This box carries a servo motor's two receptacles and joins the motor's end casting to a rear cover. Datum: its front face, rearward positive; angles anticlockwise from the right, seen from the rear.

- End casting: ring 83.9 mm across, entering 2.7 mm. A gasket, 0.8 mm thick when seated, lies between casting and front face.
- Three M4 screws at radius 49 mm, at 90°, 210° and 330°, run through box and cover ears into the casting.
- Cover: 85 mm bore, mouth at 40 mm, sealed by an O-ring of 2 mm cord. It must come off for service.
- An encoder mount 75 mm across passes through the middle.
- Receptacles point upward: flanges 30 and 38 mm square, M3 holes 23.0 and 29.4 mm apart, tails 19.1 and 28.6 mm across. Their seat may lie up to 65 mm above the axis.
- 160 V leads stay apart from 5 V signals. The earth lead ends in an M4 ring terminal.
- Dust, oil splash.
- 1,500 a year.

A hood on a ring, with a rib and a boss inside, is a casting's shape; at this volume a gravity die in A356 is affordable. Walls are 4.5 mm with 1.5° of draft, and the inside opens to the front.

The length of 40 mm just takes the 38 mm receptacle flange. The roof is 8 mm thick, so its M3 holes stay blind and can't leak.

The top screw needs metal in the middle of the hood. A 13 mm rib gives it that, and also parts power from signals. The two lower screws run in bosses outside the ring.

A register of 84 mm centres the front. At the rear, a 9 mm spigot carries the O-ring in a groove that leaves it 1.7 mm under the cover, for 15% squeeze. The 77 mm bore lets the encoder mount through with 1 mm all round.

Notches 1.2 mm deep under the two lower cover ears take a blade, since the O-ring holds the cover. The earth terminal has its own boss with a milled spot face of bare metal.

The model, in CadQuery:

```python
"""Junction box."""

import math
import cadquery as cq

LEAD_IN = 0.5
CLEAR = {3: 3.4, 4: 4.5}
PITCH = {2.5: 0.45, 3: 0.5, 4: 0.7, 5: 0.8}
DRILL_POINT = 140
GASKET_SEATED = 0.8
FLANGE_T = 10
M4_THREAD, M4_DRILLED = 9.5, 11.5  # blind holes
TUBE_L = 132
BELL_Z = FLANGE_T + TUBE_L
BELL_T = 18
BOX_PILOT_D = 84
LUG_REACH = 8
BELL_REAR_Z = BELL_Z + BELL_T
BOX_Z = BELL_REAR_Z + GASKET_SEATED
BOX_L, BOX_D, BOX_W, BOX_TOP, BOX_CORNER_R, BOX_DRAFT = 40, 91, 86, 64, 3, 1.5  # sizes across are those at the gasket
BOX_WALL, BOX_ROOF, BOX_RIB_W, BOX_RIB_TIP, BOX_REGISTER_L = 4.5, 8, 13, 41, 3.2
EARTH_BOSS_AT, EARTH_BOSS_D, EARTH_BOSS_H, EARTH_SPOT_D, EARTH_SPOT_DEPTH = (-32, 41), 12, 14, 10, 1  # the seat's height counts from the rear face
PRY_R, PRY_D, PRY_DEPTH = 52.2, 10, 1.2  # notches for a blade under the can's two lower ears
ROOF_THREAD, ROOF_DRILLED = 5, 6  # the receptacles' screw holes stay blind
COVER_R, COVER_ANGLES, COVER_BOSS_D, BOSS_BLEND_R = 49, (90, 210, 330), 12, 2.5
BOX_BORE, BOX_SPIGOT_L, BOX_SPIGOT_PLAY = 77, 9, 0.3
CAN_RING_AT = 5
CAN_GROOVE_W = 2.6
CAN_GROOVE_DEPTH = 1.7
CAN_D = 87
CAN_T = 1
CAN_BORE = CAN_D - 2 * CAN_T
RECEPTACLE_Z = BOX_Z + BOX_L / 2
POWER = dict(x=-23, flange=30, holes=23, barrel=19.5, band=22.2, band_at=(11.5, 16.5), nose=19, bore=16, height=21.5, tail=19.1, cutout=19.5)
FEEDBACK = dict(x=22, flange=38, holes=29.4, barrel=28.6, band=31.75, band_at=(11.5, 19.5), nose=28.6, bore=25, height=22, tail=28.6, cutout=29)


def tan(degrees):
    return math.tan(math.radians(degrees))


def polar(r, angle):
    return r * math.cos(math.radians(angle)), r * math.sin(math.radians(angle))


def ring_of(r, angles):
    return [polar(r, a) for a in angles]


def square_of(side):
    return [(x * side / 2, y * side / 2) for x, y in ((-1, -1), (1, -1), (1, 1), (-1, 1))]


def half_section(points):
    """The (radius, z) outline of a round piece, to be revolved about z."""
    return cq.Workplane("XZ").polyline(points).close()


def tapped_hole(m, thread, drilled, pointed=True):
    """What drill and tap take out of a blind hole whose mouth is at the origin."""
    core = (m - PITCH[m]) / 2
    return half_section([(0, 0), (m / 2, 0), (m / 2, -thread), (core, -thread), (core, -drilled), (0, -drilled - pointed * core / tan(DRILL_POINT / 2))]).revolve()


def box_plan(radius, half_width, top, corner_r):
    """A ring with a flat-topped hood whose sides run down to meet it.

    Gives the right half's points: where the side meets the ring, and the two ends of the rounded corner.
    """
    touch = math.degrees(math.atan2(top, half_width) - math.acos(radius / math.hypot(half_width, top)))
    setback = corner_r / tan((90 + touch) / 2)
    along_x, along_y = polar(setback, touch - 90)
    return polar(radius, touch), (half_width + along_x, top + along_y), (half_width - setback, top)


def cover_boss(angle):
    """Corners of a screw boss on the ring, anticlockwise, with its blends."""
    ring, half = BOX_D / 2, COVER_BOSS_D / 2
    out, side = math.sqrt((ring + BOSS_BLEND_R) ** 2 - (half + BOSS_BLEND_R) ** 2), half + BOSS_BLEND_R
    k = ring / (ring + BOSS_BLEND_R)
    (ux, uy), (vx, vy) = polar(1, angle), polar(1, angle + 90)
    points = [(out * k, -side * k), (out, -half), (COVER_R, -half), (COVER_R, half), (out, half), (out * k, side * k)]
    return [(u * ux + v * vx, u * uy + v * vy) for u, v in points]


def box_outside(top):
    (x, y), (side_x, side_y), (roof_x, _) = box_plan(BOX_D / 2, BOX_W / 2, top, BOX_CORNER_R)
    plan = (
        cq.Workplane("XY")
        .moveTo(roof_x, top)
        .lineTo(-roof_x, top)
        .tangentArcPoint((-side_x, side_y), relative=False)
        .lineTo(-x, y)
    )
    for angle in COVER_ANGLES[1:]:
        foot, blend, shoulder, far_shoulder, far_blend, far_foot = cover_boss(angle)
        plan = (
            plan.tangentArcPoint(foot, relative=False)
            .tangentArcPoint(blend, relative=False)
            .lineTo(*shoulder)
            .tangentArcPoint(far_shoulder, relative=False)
            .lineTo(*far_blend)
            .tangentArcPoint(far_foot, relative=False)
        )
    return (
        plan.tangentArcPoint((x, y), relative=False)
        .lineTo(side_x, side_y)
        .tangentArcPoint((roof_x, top), relative=False)
        .close()
    )


def box_inside():
    """The room, with the rib that parts power from signals and carries the top screw."""
    roof, corner_r, rib = BOX_TOP - BOX_ROOF, 2, BOX_RIB_W / 2
    (x, y), (side_x, side_y), (roof_x, _) = box_plan(BOX_D / 2 - BOX_WALL, BOX_W / 2 - BOX_WALL, roof, corner_r)
    return (
        cq.Workplane("XY")
        .moveTo(roof_x, roof)
        .lineTo(rib + corner_r, roof)
        .tangentArcPoint((rib, roof - corner_r), relative=False)
        .lineTo(rib, BOX_RIB_TIP + rib)
        .tangentArcPoint((-rib, BOX_RIB_TIP + rib), relative=False)
        .lineTo(-rib, roof - corner_r)
        .tangentArcPoint((-rib - corner_r, roof), relative=False)
        .lineTo(-roof_x, roof)
        .tangentArcPoint((-side_x, side_y), relative=False)
        .lineTo(-x, y)
        .threePointArc((0, BOX_WALL - BOX_D / 2), (x, y))
        .lineTo(side_x, side_y)
        .tangentArcPoint((roof_x, roof), relative=False)
        .close()
    )


def box_spigot():
    r, groove = (CAN_BORE - BOX_SPIGOT_PLAY) / 2, CAN_BORE / 2 - CAN_GROOVE_DEPTH
    near, far = CAN_RING_AT - CAN_GROOVE_W / 2, CAN_RING_AT + CAN_GROOVE_W / 2
    return [(x, BOX_L + z) for x, z in ((0, 0), (r, 0), (r, near), (groove, near), (groove, far), (r, far), (r, BOX_SPIGOT_L - LEAD_IN), (r - LEAD_IN, BOX_SPIGOT_L), (0, BOX_SPIGOT_L))]


def box_room():
    return box_inside().extrude(BOX_L - BOX_WALL, taper=BOX_DRAFT).faces(">Z").edges().fillet(1)


def earth_boss():
    """A pad on the rear wall and the left side, inside the hood."""
    x, y = EARTH_BOSS_AT
    left, right = 1 + BOX_WALL / 2 - BOX_W / 2, x + EARTH_BOSS_D / 2
    inset = EARTH_SPOT_DEPTH * tan(BOX_DRAFT)  # the nominal size is that at the seat
    pad = (
        cq.Sketch()
        .rect(right - left - 2 * inset, EARTH_BOSS_D - 2 * inset)
        .vertices(">X")
        .fillet(EARTH_BOSS_D / 2 - 1 - inset)
        .reset()
    )
    return (
        cq.Workplane("XY", origin=((left + right) / 2, y, BOX_L - EARTH_BOSS_H - EARTH_SPOT_DEPTH))
        .placeSketch(pad)
        .extrude(EARTH_BOSS_H + EARTH_SPOT_DEPTH - BOX_WALL + 1, taper=-BOX_DRAFT)
    )


c, floor, r, register = LEAD_IN, BOX_L - BOX_WALL, BOX_BORE / 2, BOX_PILOT_D / 2
box = (
    box_outside(BOX_TOP + 2)
    .extrude(BOX_L, taper=BOX_DRAFT)
    .cut(cq.Workplane("XY", origin=(0, BOX_TOP, 0)).box(BOX_D, BOX_ROOF, BOX_L, centered=(True, False, False)))
    .union(half_section(box_spigot()).revolve())
    .cut(box_room())
    .cut(half_section([(0, floor), (r + c, floor), (r, floor + c), (r, BOX_L + BOX_SPIGOT_L), (0, BOX_L + BOX_SPIGOT_L)]).revolve())
    .cut(half_section([(0, 0), (register + c, 0), (register, c), (register, BOX_REGISTER_L), (0, BOX_REGISTER_L)]).revolve())
    .union(earth_boss())
)

earth_x, earth_y = EARTH_BOSS_AT
seat = BOX_L - EARTH_BOSS_H
box = (
    box.cut(cq.Workplane("XY", origin=(earth_x, earth_y, seat)).circle(EARTH_SPOT_D / 2).extrude(-EARTH_SPOT_DEPTH))
    .cut(
        cq.Workplane("XY", origin=(earth_x, earth_y - LUG_REACH, seat - EARTH_SPOT_DEPTH))
        .box(EARTH_SPOT_D, LUG_REACH, EARTH_SPOT_DEPTH, centered=(True, False, False))
    )
    .cut(tapped_hole(4, M4_THREAD, M4_DRILLED).rotate((0, 0, 0), (1, 0, 0), 180).translate((earth_x, earth_y, seat)))
)

box = box.cut(
    cq.Workplane("XY").pushPoints(ring_of(COVER_R, COVER_ANGLES)).circle(CLEAR[4] / 2).extrude(BOX_L)
).cut(
    cq.Workplane("XY", origin=(0, 0, BOX_L))
    .pushPoints(ring_of(PRY_R + PRY_D / 2, COVER_ANGLES[1:]))
    .circle(PRY_D / 2)
    .extrude(-PRY_DEPTH)
)

roof_hole = tapped_hole(3, ROOF_THREAD, ROOF_DRILLED).rotate((0, 0, 0), (1, 0, 0), -90)
for shell in (POWER, FEEDBACK):
    at = (shell["x"], BOX_TOP, RECEPTACLE_Z - BOX_Z)
    box = box.cut(cq.Workplane("XZ", origin=at).circle(shell["cutout"] / 2).extrude(BOX_ROOF + 2))
    for x, z in square_of(shell["holes"]):
        box = box.cut(roof_hole.translate((at[0] + x, at[1], at[2] + z)))

result = box
```
